In a switchboard's feeder section, a phase's current comes down from the main bars to an upright copper angle behind the drawers. This conductor brings it there and reinforces the angle's upper part. 200 a year.

Heights are from the floor:

- Main bars: two, with a 10 mm gap between them, from 2,040 to 2,100 mm. The gap's middle is 88 mm behind the angle's back. M12 bolts cross it at 2,055 and 2,085 mm.
- Angle: 375 mm² in section, back face 30 mm wide, in two lengths that meet at 810 mm and must be joined here. It has M10 bolts at 762, 794, 826 and 1,915 mm, 10 mm right of the M12 bolts' line.
- 1250 A arrives; 800 A goes on below 810 mm. At most 3 A/mm² between joints.
- Neighbouring phases are 70 mm away, with 10 mm of air to keep.
- Fault: 31.5 kN/m sideways. Supports, cut to suit, stand up to 420 mm apart.
- Up to 1,949 mm, an earthed wall lies 51 mm behind the angle.

One bar can feed the angle, double it and splice its two lengths, so I use a single 50 × 10 mm copper bar, sawn, bent, drilled and tinned.

The 10 mm fills the gap between the main bars, which then touch it on both faces. The width of 50 mm gives 1250 / 500 = 2.5 A/mm² and leaves 20 mm of air to the next phase.

The bar rises from 746 mm to 1,990 mm, steps 83 mm back and goes up to 2,100 mm. Both bends are made across the thin side, with a 12 mm inside radius.

Below the angle's joint the two overlap by 64 × 30 mm. Less two 11 mm holes that is 1,730 mm², so the 800 A cross at under 0.5 A/mm².

Sideways the bar stands on its 50 mm width. Over 420 mm a fault gives 31.5 × 420² / 8 = 695,000 N·mm. On 10 × 50² / 6 = 4,170 mm³ that is 167 N/mm² even without the angle's help, against some 200 for half-hard copper.

The model, in OpenSCAD:

```openscad
// Feed link L1. From the main bars down the back of the angle, which it doubles to just below the joint of its two lengths.
// x = 0 is the M12 bolts' line; y runs back from the front of the section's frame, with the angle's back at 492; z is the height from the floor.

$fn = 96;

DEPTH = 1000;
CLEAR_M10 = 11;
BAR_W = 60;
BAR_T = 10;
BAR_R = 12;
BAR_HOLE = 13.5;
BOLT_PAIR = [-15, 15];
MAIN_YS = [580, 690, 800];
MAIN_Z = 2070;
CROSSOVER_Z = 1990;
FEED_W = 50;
FEED_TOP_BOLT = 1915;
FEED_OFFSET = 5;
FEED_BOLT_X = 15;
VERTICAL_Y = 442;
VERTICAL_LEGS = [30, 50];
SPLICE_Z = 810;
SPLICE_PITCH = 32;
SPLICE_BOLT_ZS = [for (k = [0:2]) SPLICE_Z + (k - 1.5) * SPLICE_PITCH];
VERTICAL_BACK = VERTICAL_Y + VERTICAL_LEGS[1];
FEED_Y = VERTICAL_BACK + BAR_T / 2;

// Holes that reach depth to both sides of the XZ plane, at points [x, z].
module drill(diameter, points, depth = 30) {
    for (p = points)
        translate([p[0], 0, p[1]])
            rotate([90, 0, 0])
                cylinder(d = diameter, h = 2 * depth, center = true);
}

function way(a, b) = (b - a) / norm(b - a);
function left(v) = [-v[1], v[0]];

// One edge of a bent strip: the left one for e = 1, the right one for e = -1.
function edge(line, t, radius, e) =
    let (last = len(line) - 1)
    [
        line[0] + e * t / 2 * left(way(line[0], line[1])),
        for (i = [1:last - 1])
            let (
                a = way(line[i - 1], line[i]),
                b = way(line[i], line[i + 1]),
                turn = atan2(cross(a, b), a * b),
                s = sign(turn),
                centre = line[i] + s * (radius + t / 2) * left(a + b) / (1 + a * b),
                r = radius + t / 2 - s * e * t / 2,
                start = atan2(a[1], a[0]) - s * 90,
                n = ceil($fn * abs(turn) / 360)
            )
            for (k = [0:n])
                centre + r * [cos(start + turn * k / n), sin(start + turn * k / n)],
        line[last] + e * t / 2 * left(way(line[last - 1], line[last]))
    ];

// The section of a strip whose middle line runs through points, with bends of that inside radius.
module bent(points, t, radius) {
    lefts = edge(points, t, radius, 1);
    rights = edge(points, t, radius, -1);
    polygon(concat(rights, [for (i = [len(lefts) - 1:-1:0]) lefts[i]]));
}

function up_to_main_bars(y, phase) = [
    [y, CROSSOVER_Z],
    [MAIN_YS[phase], CROSSOVER_Z],
    [MAIN_YS[phase], MAIN_Z + BAR_W / 2]
];

phase = 0;

difference() {
    rotate([90, 0, 90])
        linear_extrude(height = FEED_W, center = true)
            bent(concat([[FEED_Y, SPLICE_BOLT_ZS[0] - SPLICE_PITCH / 2]], up_to_main_bars(FEED_Y, phase)), BAR_T, BAR_R);
    drill(CLEAR_M10, [for (z = concat(SPLICE_BOLT_ZS, [FEED_TOP_BOLT])) [FEED_BOLT_X - FEED_OFFSET, z]], DEPTH);
    drill(BAR_HOLE, [for (e = BOLT_PAIR) [0, MAIN_Z + e]], DEPTH);
}
```
